A robot's swinging track arm has a belt wheel at its tip, whose axle slides in a slot to tension the belt; this part must push the axle outwards and hold it there. Taking the axle's normal position as zero and the direction to the tip as positive, the axle moves from -12 to +5 mm, and its head, 30 in diameter and 7 thick, lies on the arm's inner face; the arm has two M4 threads at -34, 9 mm to either side of the centre line, and the wheel turns 9.5 mm from that face. Belt and ground together press the axle back with up to 1.7 kN, in mud and water, and 160 pieces are made a year.

A small block with a screw through it does the job: a 5 mm tapped hole runs along the slot's line, and a set screw in it bears on the axle's head.

The block is laser-cut from 7.94 mm 6061 plate, which fits under the wheel with 1.5 mm to spare. The thread lies in the middle of the thickness, 4 mm from the arm, so the screw meets the 7 mm head squarely.

It occupies -40 to -28. With the axle fully back the head's edge is at -27, so 1 mm remains and the whole slot can be used to slip the belt on. Its 12 mm length is all thread: 1,700 / (π × 5 × 12 / 2) = 18 MPa.

The two M4 screws are countersunk on the wheel's side, since their heads would otherwise touch it.

CAD program (build123d, mm):

```python
"""Tip jack."""

import math
from functools import cache
from build123d import *

CUT = Mode.SUBTRACT
UP = (0, 0, 1)
PX = (1, 0, 0)


def grid(xs, ys):
    return [(x, y) for x in xs for y in ys]


def both(v):
    return -v, v


def at_z(z, points):
    return [(x, y, z) for x, y in points]


T8 = 7.94
CLEAR = {3: 3.4, 4: 4.5, 5: 5.5, 6: 6.6, 8: 9, 10: 11}
TIP_JACK_X = (-40, -28)
TIP_JACK_SCREW_Y = 9
ARM_Z = 292


def outline(*corners):
    """A polygon through (x, y) or (x, y, corner radius)."""
    points, turns = [Vector(c[0], c[1]) for c in corners], []
    for k, p in enumerate(points):
        r = corners[k][2] if len(corners[k]) > 2 else 0
        a, b = (points[k - 1] - p).normalized(), (points[(k + 1) % len(points)] - p).normalized()
        half = math.acos(a.dot(b)) / 2
        turns.append((p + a * (r / math.tan(half)), p + (a + b).normalized() * (r / math.sin(half) - r), p + b * (r / math.tan(half))) if r else (p, None, p))
    return traced(turns)


def traced(turns):
    """A face inside arcs (start, middle, end) and the straight lines between them."""
    edges = []
    for (start, middle, end), (following, _, _) in zip(turns, turns[1:] + turns[:1]):
        if middle is not None:
            edges.append(Edge.make_three_point_arc(start, middle, end))
        if (following - end).length > 1e-5:
            edges.append(Edge.make_line(end, following))
    face = Face(Wire(edges))
    return Sketch([face if face.normal_at().Z > 0 else -face])


def rectangle(xs, ys, r=0):
    return outline((xs[0], ys[0], r), (xs[1], ys[0], r), (xs[1], ys[1], r), (xs[0], ys[1], r))


def slab(sketch, z0, z1, mode=Mode.ADD):
    """A sketch in x, y, extruded from z0 to z1."""
    extrude(Plane.XY.offset(z0) * sketch, z1 - z0, dir=UP, mode=mode)


def rods(d, points, way, length, mode=Mode.ADD):
    with Locations(*[Plane(p, z_dir=way) for p in points]):
        Cylinder(d / 2, length, align=(Align.CENTER, Align.CENTER, Align.MIN), mode=mode)


def holes(d, points, way, depth):
    rods(d, points, way, depth, CUT)


def cones(d, points, way, depth, angle=45):
    with Locations(*[Plane(p, z_dir=way) for p in points]):
        Cone(d / 2, d / 2 - depth * math.tan(math.radians(angle)), depth, align=(Align.CENTER, Align.CENTER, Align.MIN), mode=CUT)


def countersunk(m, points, way, depth):
    holes(CLEAR[m], points, way, depth)
    cones(2.24 * m + 0.1, points, way, (2.24 * m + 0.1 - CLEAR[m]) / 2)


TIP_JACK_SCREWS = grid((sum(TIP_JACK_X) / 2,), both(TIP_JACK_SCREW_Y))


@cache
def make_tip_jack():
    """About the tip's axle in x and y; the arm's inner face lies at z = 292, and the wheel below it. Its screw pushes the axle along the slot, and keeps it there."""
    with BuildPart() as part:
        slab(rectangle(TIP_JACK_X, both(TIP_JACK_SCREW_Y + 5.5), 2), ARM_Z - T8, ARM_Z)
        countersunk(4, at_z(ARM_Z - T8, TIP_JACK_SCREWS), UP, T8)
        holes(5, [(TIP_JACK_X[0], 0, ARM_Z - T8 / 2)], PX, TIP_JACK_X[1] - TIP_JACK_X[0])
    return part.part


result = make_tip_jack()
```
